Needed: the front half of the cover for a robot's right upper arm, 50 a year, painted, for indoor use. The shoulder joint's centre is the datum. From there the arm's surface reaches 51 mm up as a rounded cap and 180 mm down, where a soft cuff of 37 mm radius follows; it is about 78 mm wide and lies 36 to 43 mm ahead. The rear half meets it in the plane through the datum. A steel tube inside has its front face 21 mm behind the datum. Screws of 2.9 mm come through that tube from the rear, 60 and 135 mm below the datum, and their tips reach to 9 mm behind it. A shaft head of 36 mm diameter enters level from the inboard side, and the arm can be set up to 12° outward about the datum. The chest's flat side stands 43 mm inboard of the datum, and the arm swings past it. Visitors may press on the cover with 50 N.

The cover is a closed cap with posts inside, different on left and right, and only 50 are made. Sintered PA12 needs no mould for that. The wall is 2.4 mm, filled and painted.

Two 8 mm posts run back from the front wall, past the parting, to the steel tube. The screws bite in 2.3 mm pilot holes 13 mm deep and pull this half against the tube, so the cover sits on the arm's structure and not just on its other half.

A lip 1 mm thick reaches 3 mm into the rear half and keeps the seam in line.

The inboard opening, shared with the rear half, is 39 mm from front to rear, 1.5 mm clear of the shaft head on each side. It is taller, 46 mm, with the extra at the top: when the arm is set 12° outward, the shaft rises in the cover by 35 x sin 12° = 7 mm.

CAD program (CadQuery, mm):

```python
"""Right arm front."""

import math
import cadquery as cq


def oval(front, back):
    """Half a section, from the middle of the front to the middle of the back: 2 is an ellipse, 4 nearly square."""
    turns = [(math.sin(k * math.pi / 12), -math.cos(k * math.pi / 12), front if k < 6 else back) for k in range(13)]
    return tuple((u / (r := (abs(u) ** n + abs(v) ** n) ** (1 / n)), v / r) for u, v, n in turns)


ROUND = oval(2, 2)
FULL = oval(2.3, 2.3)
UPPER_ARM = ((-190, 35, -35, 0, 35, ROUND, 0), (-180, 36, -36, 0, 36, ROUND, 0), (-125, 39, -40, 0, 40, FULL, 2), (-45, 39, -43, 0, 43, FULL, 1),
             (0, 37, -43, 0, 43, FULL, -1), (22, 31, -38, 0, 38, FULL, -5), (39, 22, -27, 0, 27, FULL, -10), (48, 12, -15, 0, 15, FULL, -13), (51, 4, -5, 0, 5, FULL, -14))


def knots(rows):
    """Each row as a ring of 24 points, with its distance along the skin and its slopes, which never overshoot."""
    rings = []
    for z, half, front, mid, back, shape, shift in rows:
        side = [(half * u, mid + v * (back - mid if v > 0 else mid - front)) for u, v in shape]
        rings.append([c for x, y in [(-x, y) for x, y in side[:0:-1]] + side[:-1] for c in (x + shift, y, z)])
    steps = [math.hypot(b[0] - a[0], max(abs(b[1] - a[1]), abs(b[2] - a[2]))) for a, b in zip(rows, rows[1:])]
    rates = [[(v - u) / h for u, v in zip(a, b)] for a, b, h in zip(rings, rings[1:], steps)]
    slopes = [rates[0], *([2 * p * q / (p + q) if p * q > 0 else 0 for p, q in zip(a, b)] for a, b in zip(rates, rates[1:])), rates[-1]]
    return rings, steps, slopes


RINGS, STEPS, SLOPES = knots(UPPER_ARM)


def ring_at(s):
    k = 0
    while k < len(STEPS) - 1 and s > STEPS[k]:
        s, k = s - STEPS[k], k + 1
    t, h = s / STEPS[k], STEPS[k]
    flat = [(1 + 2 * t) * (1 - t) ** 2 * a + t * (1 - t) ** 2 * h * p + t * t * (3 - 2 * t) * b + t * t * (t - 1) * h * q
            for a, b, p, q in zip(RINGS[k], RINGS[k + 1], SLOPES[k], SLOPES[k + 1])]
    return [flat[i:i + 3] for i in range(0, len(flat), 3)]


def run_to(z):
    """How far along the skin the height z lies."""
    low, high = 0, sum(STEPS)
    for _ in range(30):
        middle = (low + high) / 2
        low, high = (middle, high) if ring_at(middle)[0][2] < z else (low, middle)
    return low


def section(s, proud):
    """The flat ring at s on a skin that stands proud of the rows (or inside them, if negative)."""
    here, below, above = ([cq.Vector(*p) for p in ring_at(s + d)] for d in (0, -0.5, 0.5))
    normals = [(here[(i + 1) % 24] - here[i - 1]).cross(above[i] - below[i]).normalized() for i in range(24)]
    rise = sum(n.z for n in normals) / 24
    return [p + cq.Vector(n.x, n.y, 0) * (proud * (1 - rise * n.z) / (1 - n.z ** 2)) + cq.Vector(0, 0, proud * rise)
            for p, n in zip(here, normals)]


def loop(points):
    edge = cq.Edge.makeSpline(points, periodic=True, parameters=list(range(len(points) + 1)))
    return cq.Wire.assembleEdges([edge])


PILOT, POST_D = 2.3, 8  # for 2.9 tapping screws: the pilot hole, its post
SEAM, LIP = 0.2, 3  # the gap to each side of a parting; how far the front half's lip reaches into the rear half

SHAFT_HEAD_D = 36
TONGUE = (7, 14)
FRICTION_T = 2
ARM_WALL = 2.4
ARM_END = -180
SPAR_PLATE_T = 5
SPAR_HEAD_Y = TONGUE[1] + FRICTION_T
SPAR_Y = SPAR_HEAD_Y + SPAR_PLATE_T
ARM_SCREW_Z = (-60, -135)


def upper_arm_form(proud, step=8):
    """A smooth solid through the rows, from the arm's end up."""
    start, end = run_to(ARM_END + 2 * proud), sum(STEPS)
    count = max(round((end - start) / step), 5)
    rings = [loop(section(start + (end - start) * k / count, proud)) for k in range(count + 1)]
    return cq.Workplane(obj=cq.Solid.makeLoft(rings))


def half_space(y):
    """All that lies behind y."""
    return cq.Workplane("XY").box(3000, 600, 3000, centered=(True, False, True)).translate((0, y, 0))


def make_left_arm_front():
    """The front half of the left upper arm, with the shoulder's cap."""
    around_lip = half_space(-SEAM).cut(upper_arm_form(-SEAM - ARM_WALL / 2))
    shell = upper_arm_form(0).cut(half_space(LIP)).cut(upper_arm_form(-ARM_WALL)).cut(around_lip)

    shaft_head = (
        cq.Workplane("YZ", origin=(-20, 0, 3.5))
        .slot2D(SHAFT_HEAD_D + 10, SHAFT_HEAD_D + 3, 90)
        .extrude(-30)
    )

    # Posts from each seat forward to the wall, with pilot holes
    seats = cq.Workplane("XZ", origin=(0, SPAR_Y, 0)).pushPoints([(0, z) for z in ARM_SCREW_Z])
    posts = seats.circle(POST_D / 2).extrude(160).intersect(upper_arm_form(-0.7 * ARM_WALL))
    pilots = seats.circle(PILOT / 2).extrude(13)

    return shell.cut(shaft_head).union(posts).cut(pilots)


result = make_left_arm_front().mirror("YZ")
```
